- Closes and stiffens an open inside corner of a folded sheet-steel cover, where the rear wall meets a side wall at 90 degrees.
- There are two such corners, left and right; one piece should serve both.
- The walls are 1.5 mm DC01. Measured from the cover's lower rim, they end at 196 mm, where the roof's bend begins.
- On the left, the side wall is two sheets that meet 100 mm above the rim. Both must be tied to the rear wall.
- The cover is lifted by a handle on its roof, with 150 N in all.
- It is powder coated as a whole, and nothing may show outside.
- 400 a year.

Folding leaves these corners open, and the handle's load would work the walls against each other. A plain angle inside ties them with spot welds. Powder coating alone doesn't hide their dents, so a broad, flat copper electrode goes on the outside, and any mark left there is ground flush before coating.

It is the same 1.5 mm DC01 as the walls, so both sheets of a weld heat alike, and the coating takes on all of it.

Each leg is 20 mm. The bend's outer radius uses 3 of them, and 17 stay flat for the welding electrode.

The piece is 190 mm long and starts 5 mm above the rim. It ends at 195, just below the roof's bend, and spans the left wall's seam at 100, so it holds both sheets.

With equal legs and no holes, one laser-cut strip with one bend fits left and right.

CAD program (build123d, mm):

```python
"""Corner angle."""

from build123d import *

UP = (0, 0, 1)
SHEET = 1.5
BEND = 1.5
FEEDER_TOP = 285
TRAY_TOP = 85
CORNER_LEG, CORNER_SHORT = 20, 5


def xy(z):
    return Plane.XY.offset(z)


def outline(plane, corners):
    """A sketch of straight sides; a corner's third number is its radius."""
    with BuildSketch(plane) as sketch:
        with BuildLine():
            Polyline(*[c[:2] for c in corners], close=True)
        make_face()
        for u, v, r in (c for c in corners if len(c) == 3 and c[2]):
            fillet(sketch.vertices().sort_by_distance((u, v, 0))[0], r)
    return sketch.sketch


def folded(plane, points, t=SHEET, r=BEND):
    """The section of a bent sheet that lies to the left of the points."""
    points = [Vector(*p) for p in points]
    ways = [(b - a).normalized() for a, b in zip(points, points[1:])]
    near, far = [], []
    for p, a, b in zip(points, ways[:1] + ways, ways + ways[-1:]):
        q, turn = p + Vector(0, 0, 1).cross(a + b) * (t / (1 + a.dot(b))), a.cross(b).Z
        radii = (0, 0) if abs(turn) < 1e-9 else (r + t, r) if turn > 0 else (r, r + t)
        near.append((p.X, p.Y, radii[0]))
        far.append((q.X, q.Y, radii[1]))
    return outline(plane, near + far[::-1])


# Ties the shell's rear wall to a side wall
with BuildPart() as angle:
    extrude(folded(xy(CORNER_SHORT), [(0, -CORNER_LEG), (0, 0), (-CORNER_LEG, 0)]), FEEDER_TOP - TRAY_TOP - 2 * CORNER_SHORT, dir=UP)

result = angle.part
```
